Behind a delivery robot's cargo door sits a black panel that frames the opening and carries three switches below it. From the floor (z) and the body's axis (x, y, rear +y): the door turns inside it at radius 201; the opening is 266 mm wide from z 620 up, and a cap begins at z 775. White covers 3.5 mm thick overlap the panel's rim and are bonded to it; between them it shows at radius 206. A steel bracket with its face at y 169 holds it by M4 threads at x ±53, z 449. Power button and brake release (16 mm switches) sit at x ±33, z 445, on a face at y 172. The emergency stop, also 16 mm, sits at x 0, z 440, on a face at y 204, and takes blows of 250 N. A soft cover, 51 mm high and about 140 wide, hides the first two; its 40.6 mm socket grips round the stop's mount and seats at y 197. The maker needs 1,500 a year.

Frame, switch panel and stop mount are one injection moulding in ABS with 3 mm walls, painted black. One piece keeps the switches true to the opening.

The jambs lie at radius 206 outside and 203 inside, which leaves the door 2 mm. Where the white covers overlap, the rim steps out to lie against their inside, with 0.05 mm for adhesive.

The two hidden switches stand on the floor of a pocket. The stop must come 32 mm further out, so a hollow boss rises from that floor. It is 41 mm across, so the 40.6 mm socket stretches by 1% and grips. Four small ribs along it end at y 197 and stop the socket there. Inside, the boss is 35 mm wide, enough for a socket wrench on the switch's nut.

A 250 N blow is estimated to bend the boss's 3 mm face to 21 MPa, against about 40 for ABS; this is still to be tested. Toward the rear the boss narrows and the pocket widens, so the mould opens straight.

The part in CadQuery (millimetres):

```python
"""Door surround. The shield under the door, with the switch pocket and both jambs; its joggled rim lies inside rear shell and side covers."""

import math
import cadquery as cq

WALL, MANTLE_WALL = 3, 3.5  # mouldings, and the large white shells
ROOT = WALL / 2  # the radius in the inside corners between their walls
SEAM = 0.25  # half the gap between two covers
GLUE = 0.05  # room for adhesive
FAR = 300  # beyond the skin
BODY_Z0 = 253.5
BODY = [(240, BODY_Z0), (218.5, 400), (212, 560), (210, 950)]  # two arcs, then a line
CORE_R = 206  # visor, cap and shield lie on this cylinder, inside the white mantle
SLOPE = 14  # the top falls to the rear
MANTLE_Z = 879
SHIELD = [(228, 344), (209, 408), (192, 452), (171, 512), (158, 590), (153, 700), (151, 795)]  # y, z
SURROUND, JAMB_X = [(0, 394), (48, 408), (94, 450), (133, 512), (150, 590), (154, 700)], 133  # x, z of its rim behind the mantle
WING_TOP_Y = 118
SILL_Z = 620
CAP_LEG_Z = 775
POCKET_Z0, POCKET_ZM, POCKET_Z1, POCKET_X, POCKET_TOP_X = 414, 450, 466, 72, 52  # the dark insert under the door
POCKET_Y = 172  # floor of the switch pocket behind it
LID_SOCKET_Y = 197
PANEL_HOLE = 16.2
STOP_BOSS_Y, STOP_BOSS_D, STOP_BOSS_DRAFT, STOP_BOSS_LEAD = 204, 41, 0.6, 0.5  # a hollow boss carries the emergency stop out through the insert
STOP_RIB_R, STOP_RIB = 21, (3, 1.5)  # four ribs along the boss, on whose ends the insert's socket seats: radius of their middles; width, thickness
STOP_AT, POWER_AT, RELEASE_AT, POCKET_SCREWS = (0, 440), (33, 445), (-33, 445), [(-53, 449), (53, 449)]  # x, z


def tan(angle):
    return math.tan(math.radians(angle))


def facing_front(y):
    """The plane at y: its x and y are the product's x and z, and its normal points forward."""
    return cq.Workplane("XZ", origin=(0, y, 0))


def on_slope(z, y):
    return y, z - y * tan(SLOPE)


def holes(points, d, depth, y):
    return facing_front(y).pushPoints(points).circle(d / 2).extrude(depth)


def meeting_edges(joined, *solids):
    """The edges of a joined solid that lie on the skins of all the given ones."""
    skins = [cq.Compound.makeCompound(solid.faces().vals()) for solid in solids]

    def on_skins(edge):
        middle = cq.Vertex.makeVertex(*edge.positionAt(0.5).toTuple())
        return all(middle.distance(skin) < 0.01 for skin in skins)

    return joined.edges().filter(on_skins)


def rounded_cut(solid, tool, radius):
    """A solid less a tool, rounded where the two meet."""
    return meeting_edges(solid.cut(tool), solid, tool).fillet(radius)


def body(inset):
    """The solid of revolution inside the mantle: a slight cone that flares to the base."""
    foot, flare, waist, top = [(r - inset, z) for r, z in BODY]
    return (
        cq.Workplane("XZ")
        .moveTo(*top)
        .lineTo(*waist)
        .tangentArcPoint(flare, relative=False)
        .tangentArcPoint(foot, relative=False)
        .lineTo(0, foot[1])
        .lineTo(0, top[1])
        .close()
        .revolve(360, (0, 0), (0, 1))
    )


def core(inset):
    return cq.Workplane("XY").circle(CORE_R - inset).extrude(1000)


def rear_mantle(inset):
    """The white mantle behind the seam, cut back in side view round door and shield."""
    edge, top = [(y - inset, z) for y, z in SHIELD], on_slope(MANTLE_Z, WING_TOP_Y)
    cut = cq.Edge.makeSpline([cq.Vector(*p) for p in edge])
    return (
        cq.Workplane("YZ")
        .spline(edge)
        .spline([top], tangents=[cut.tangentAt(1), cq.Vector(-1, tan(SLOPE))], includeCurrent=True)
        .polyline([on_slope(MANTLE_Z, -20), (-20, 0), (FAR, 0), (FAR, edge[0][1])], includeCurrent=True)
        .close()
        .extrude(FAR, both=True)
        .intersect(body(inset))
    )


def pocket(grow):
    """The switch pocket, from its floor out through the shield."""
    outline = (
        cq.Workplane("XZ")
        .moveTo(-POCKET_X, POCKET_ZM)
        .threePointArc((0, POCKET_Z0), (POCKET_X, POCKET_ZM))
        .lineTo(POCKET_TOP_X, POCKET_Z1)
        .lineTo(-POCKET_TOP_X, POCKET_Z1)
        .close()
        .val()
    )
    outline = outline.fillet2D(4, outline.Vertices())
    sections = []
    for y, more in ((POCKET_Y - grow, -1), (CORE_R + 4, 0)):
        section = outline.offset2D(grow + more)[0] if grow + more else outline
        sections.append(section.translate(cq.Vector(0, y, 0)))
    return cq.Workplane(obj=cq.Solid.makeLoft(sections, True))


def rounded_pocket(grow):
    return pocket(grow).faces("<Y").edges().fillet(ROOT + grow)


def stop_boss(inset):
    """The stop button's boss, from its face back through the pocket's floor."""
    x, z = STOP_AT
    r, length = STOP_BOSS_D / 2 - inset, STOP_BOSS_Y - POCKET_Y + WALL
    cone = cq.Solid.makeCone(
        r,
        r + length * tan(STOP_BOSS_DRAFT),
        length,
        pnt=cq.Vector(x, STOP_BOSS_Y - inset, z),
        dir=cq.Vector(0, -1, 0),
    )
    rim = cq.Workplane(obj=cone).faces(">Y").edges()
    return rim.fillet(ROOT) if inset else rim.chamfer(STOP_BOSS_LEAD)


def pocket_room(grow):
    """The pocket less that boss, rounded at the boss's foot."""
    room = rounded_pocket(grow).cut(stop_boss(grow))
    foot = room.faces("<Y").val().innerWires()[0].Edges()
    return room.newObject(foot).fillet(ROOT + grow)


def surround_body(inset):
    return rear_mantle(MANTLE_WALL + GLUE + inset).union(core(inset))


top = CAP_LEG_Z - 2 * SEAM
half = SURROUND + [(SURROUND[-1][0], top)]
rim = [(-x, z) for x, z in half[:0:-1]] + half
surround = (
    cq.Workplane("XZ")
    .spline(rim)
    .polyline([(JAMB_X, top), (JAMB_X, SILL_Z), (-JAMB_X, SILL_Z), (-JAMB_X, top)], includeCurrent=True)
    .close()
    .extrude(-FAR)
    .edges("|Y")
    .edges("<Z")
    .fillet(4)
    .intersect(surround_body(0))
    .cut(rounded_cut(surround_body(WALL), pocket_room(WALL), ROOT))
    .cut(pocket_room(0))
)

rib_length = LID_SOCKET_Y - POCKET_Y + ROOT
rib_growth = 2 * rib_length * tan(STOP_BOSS_DRAFT)
rib = (
    cq.Workplane("XY")
    .rect(*STOP_RIB)
    .workplane(offset=rib_length)
    .rect(STOP_RIB[0] + rib_growth, STOP_RIB[1] + rib_growth)
    .loft()
    .val()
)
ribs = (
    facing_front(LID_SOCKET_Y)
    .center(*STOP_AT)
    .polarArray(STOP_RIB_R, 45, 360, 4)
    .eachpoint(lambda loc: rib.moved(loc), True)
)
surround = (
    meeting_edges(surround.union(ribs), surround, ribs)
    .filter(lambda e: e.positionAt(0.5).y < LID_SOCKET_Y - ROOT)
    .fillet(ROOT / 2)
)

surround = (
    surround.cut(holes([STOP_AT], PANEL_HOLE, WALL, STOP_BOSS_Y))
    .cut(holes([POWER_AT, RELEASE_AT], PANEL_HOLE, WALL, POCKET_Y))
    .cut(holes(POCKET_SCREWS, 4.8, WALL, POCKET_Y))
)

result = surround
```
